The pod at the end of a drone's arm carries the rotor motor and houses its controller; 6,000 a year. Origin: where the arm's axis (x) meets the motor's axis (z, up). The arm comes from -x.

The carbon tube, 21 x 19 mm, ends at x = -44. A notch underneath, 2.05 mm wide and 3 mm deep, sets the pod's angle. The motor's 42 mm flange sits at z = 16, with a 16 mm pilot 1.5 mm deep. The motor's two 13 mm bearings go in from below, the lower one flush with the pilot's end, and the pod must keep them in; the shaft, with a 9 mm clip under them, turns and reaches down to z = 12.5. Four M3 screws on a 30 mm circle, at 45°, come from below through steel sleeves 4.5 mm across and 2.5 mm long. Its leads pass at x = -16 in a 7.5 mm grommet with a rim 0.4 mm wider all round. Nothing may hold water round the motor or rise over z = 20.5, where the rotor turns.

The controller, a 52 mm disc, has its top at z = -7. A lid closes the pod at z = -14 with foam, 0.55 mm when squeezed. Four 2.2 mm thread-forming screws on a 22.5 mm radius, at 45°, hold both. Thrust is 35 N, torque 0.9 N m, outdoors.

At 6,000 a year a moulding can be cup, motor deck and arm spigot in one. Glass-filled nylon is stiff enough: at the tube's end the thrust bends it with 35 N x 44 mm = 1.5 N m, about 4 MPa in the spigot.

The cup is 57 mm across with walls of 1.5 to 2.1 mm, which leaves room for the 52 mm board. It opens downward, so the core draws out that way, and a slide forms the neck's bore for the leads. The spigot enters the tube by 24 mm with 0.1 mm of adhesive, and a key fills the notch.

The deck is 2.5 mm thick, the length of the steel sleeves, so the motor's screws clamp metal and the nylon can't creep under them. The pilot's recess keeps a thin floor with an 11.4 mm hole, which retains what is in the motor's bore.

Four ribbed bosses reach down to the board. A rim round the deck ends at z = 20, below the rotor, and two 3 mm slots in it let rain out.

The model, in CadQuery:

```python
"""Motor pod."""

import math
import cadquery as cq

GLUE = 0.1  # bond line
SEAM_GAP = 0.55
PILOT = 1.8
ARM_LENGTH = 324.5
BOARD_THICK = 1.6
TUBE_OD = 21
TUBE_ID = 19
TUBE_END = 280.5
KEY = 2
KEY_DEEP = 3
POD_R, POD_LOW, POD_HIGH, POD_WALL, POD_DECK, POD_DECK_THICK, POD_SPIGOT = 28.5, -14, 20, 1.5, 16, 2.5, 24
POD_SCREW_R = 22.5
ESC_Z = -8.6
MOTOR_CIRCLE = 30
MOTOR_WIRE_X = -16
MOTOR_WIRE_D = 7.5
LIMITER_D, LIMITER_GRIP = 4.5, 0.08  # the steel sleeves in the deck that the motor's screws clamp
BASE_PILOT = 16
BASE_LOW = 14.5
BEARING_LIP = 11.4


def slope(degrees):
    return math.tan(math.radians(degrees))


def polar(radius, degrees):
    return radius * math.cos(math.radians(degrees)), radius * math.sin(math.radians(degrees))


def ring_of(radius, count, first=0):
    return [polar(radius, first + 360 * k / count) for k in range(count)]


def post(at, z0, z1, d, draft):
    """A boss or core pin that stands on z0 and is d across at its free end z1."""
    height = abs(z1 - z0)
    return cq.Solid.makeCone(
        d / 2 + height * slope(draft), d / 2, height, cq.Vector(*at, z0), cq.Vector(0, 0, math.copysign(1, z1 - z0))
    )


MOTOR_SCREWS = ring_of(MOTOR_CIRCLE / 2, 4, 45)
POD_SCREWS = ring_of(POD_SCREW_R, 4, 45)
POD_NECK = ARM_LENGTH - TUBE_END

under = POD_DECK - POD_DECK_THICK
spigot, end = TUBE_ID / 2 - GLUE, POD_NECK + POD_SPIGOT

pod = (
    cq.Workplane("XZ")
    .polyline([
        (0, POD_LOW + SEAM_GAP),
        (POD_R - 0.4, POD_LOW + SEAM_GAP),
        (POD_R, 0),
        (POD_R - 0.8, POD_HIGH),
        (POD_R - 2.2, POD_HIGH),
        (POD_R - 2.4, POD_DECK),
        (0, POD_DECK),
    ])
    .close()
    .revolve(360, (0, 0, 0), (0, 1, 0))
)

neck = (
    cq.Workplane("XY")
    .polyline([
        (-22, 0),
        (-22, 13.5),
        (-26, 13.3),
        (-33, 11.2),
        (-POD_NECK, TUBE_OD / 2),
        (-POD_NECK, spigot),
        (0.5 - end, spigot),
        (-end, spigot - 0.5),
        (-end, 0),
    ])
    .close()
    .revolve(360, (0, 0, 0), (1, 0, 0))
    .edges(cq.selectors.NearestToPointSelector((-33, 0, 0)))
    .fillet(14)
)

# the key
key = (
    cq.Workplane("XY")
    .box(KEY_DEEP + 0.2, KEY, 0.3 + TUBE_OD / 2 - spigot, centered=False)
    .translate((0.3 - POD_NECK - KEY_DEEP, -KEY / 2, 0.2 - TUBE_OD / 2))
)

pod_room = post((0, 0), POD_LOW - 1, under, 2 * (POD_R - POD_WALL) - 1.5, 0.8)
bore_length = end + 1 - 20
pod_bore = cq.Solid.makeCone(
    14.6 / 2 + bore_length * slope(0.6), 14.6 / 2, bore_length, cq.Vector(-end - 1, 0, 0), cq.Vector(1, 0, 0)
)

pod = pod.union(neck).union(key).cut(pod_room).cut(pod_bore)

# Bosses for the controller and lid, the motor's holes and two drains
boss_end = ESC_Z + BOARD_THICK
rib_height = under + 0.5 - (boss_end + 1)
rib_inset = rib_height * slope(0.6)
rib_length = POD_R - POD_SCREW_R - 2
rib = (
    cq.Workplane("XY", origin=((POD_SCREW_R + POD_R) / 2, 0, under + 0.5))
    .rect(rib_length, 3.4)
    .workplane(offset=-rib_height)
    .rect(rib_length - 2 * rib_inset, 3.4 - 2 * rib_inset)
    .loft(ruled=True)
)
for k, at in enumerate(POD_SCREWS):
    pod = (
        pod.union(post(at, under + 0.5, boss_end, 4.4, 0.6))
        .union(rib.rotate((0, 0, 0), (0, 0, 1), 45 + 90 * k))
        .cut(post(at, boss_end, boss_end + 12, PILOT - 0.2, 0.5))
    )

# its floor keeps the bearings in the motor
pilot = (
    cq.Workplane("XY", origin=(0, 0, BASE_LOW - 0.1))
    .circle((BASE_PILOT + 0.1) / 2)
    .extrude(POD_DECK + 1 - (BASE_LOW - 0.1))
)
holes = (
    cq.Workplane("XY", origin=(0, 0, under - 1))
    .circle(BEARING_LIP / 2)
    .pushPoints([(MOTOR_WIRE_X, 0)])
    .circle((MOTOR_WIRE_D + 1) / 2)
    .pushPoints(MOTOR_SCREWS)
    .circle((LIMITER_D - LIMITER_GRIP) / 2)
    .extrude(POD_DECK_THICK + 2)
)
drains = (
    cq.Workplane("XY", origin=(0, 0, POD_DECK))
    .pushPoints([(0, -POD_R), (0, POD_R)])
    .rect(3, 6)
    .extrude(POD_HIGH + 1 - POD_DECK)
)

result = pod.cut(pilot).cut(holes).cut(drains)
```
